This part closes the servo pocket in the underside of a wing or tail panel and holds the servo in.

The datum is the servo's mid-plane, with its centre as origin. The servo has two lugs, 2.5 mm thick and centred on that plane, with 3.2 mm holes at 23 mm fore and aft. Behind them the panel has 2.3 mm pilot holes, 7.8 mm deep from the datum.

The pocket's mouth is 35.6 mm across the span and 56.6 mm along the chord, with a side bay 17.6 mm wide that reaches 30.8 mm from the centre. A ledge runs round the mouth 7.5 mm below the datum, and the panel's outer surface is about 9 mm below it. On the side opposite the bay, the slot for the servo's arm breaks into the mouth and the ledge. It runs from 23 mm fore to 5 mm aft of the centre and reaches 24 mm out; the arm's near face is 19 mm out. The slot stays open, and the servo is sealed.

The servo pushes and pulls its rod with up to 109 N along the chord. The outside is in the airstream, in rain and dust. Volume: 160 a year.

The cover has two jobs, so it is a thin plate with two pillars. The plate is 1.1 mm thick and 35 × 56 mm, with a tab over the side bay. That leaves 0.3 mm of gap all round except at the arm's slot, where the plate's edge passes the arm with 1.5 mm to spare, and the outer face lies 8.7 mm below the datum, close to flush with the skin.

The pillars are 8.4 mm in diameter and end 1.25 mm below the datum, exactly on the servo's lugs. The plate is drawn 0.1 mm off the ledge, so that the screws clamp the servo and do not bend the cover. Sintering and paint can use up that gap, so each cover is tried in its pocket, and the inside of the plate's rim is rubbed down where it touches before the pillars do.

Each pillar has a 6 mm recess that sinks the head of a 2.9 mm tapping screw out of the airstream, and a 3.2 mm hole. The seat under the head is 1.15 mm thick and is pressed straight onto the lug, so it carries no bending.

It is sintered in PA12 and painted, like the panel around it.

The model, in CadQuery:

```python
"""Servo cover."""

import cadquery as cq

SERVO_LUGS = (-23, 23)
COVER_SEAT = -2.4

lugs = [(0, y) for y in SERVO_LUGS]

plate = (
    cq.Workplane("XY", origin=(0, 0, -8.7))
    .rect(35, 56)
    .extrude(1.1)
    .edges("|Z")
    .fillet(1.5)
)
tab = (
    cq.Workplane("XY", origin=(-22.5, 0, -8.7))
    .rect(16, 17)
    .extrude(1.1)
    .edges("|Z")
    .fillet(1.5)
)
posts = (
    cq.Workplane("XY", origin=(0, 0, -8))
    .pushPoints(lugs)
    .circle(8.4 / 2)
    .extrude(8 - 1.25)
)

cover = (
    plate.union(tab)
    .union(posts)
    .faces("<Z")
    .workplane(origin=(0, 0, 0))
    .pushPoints(lugs)
    .cboreHole(3.2, 6, COVER_SEAT + 8.7)
)

result = cover
```
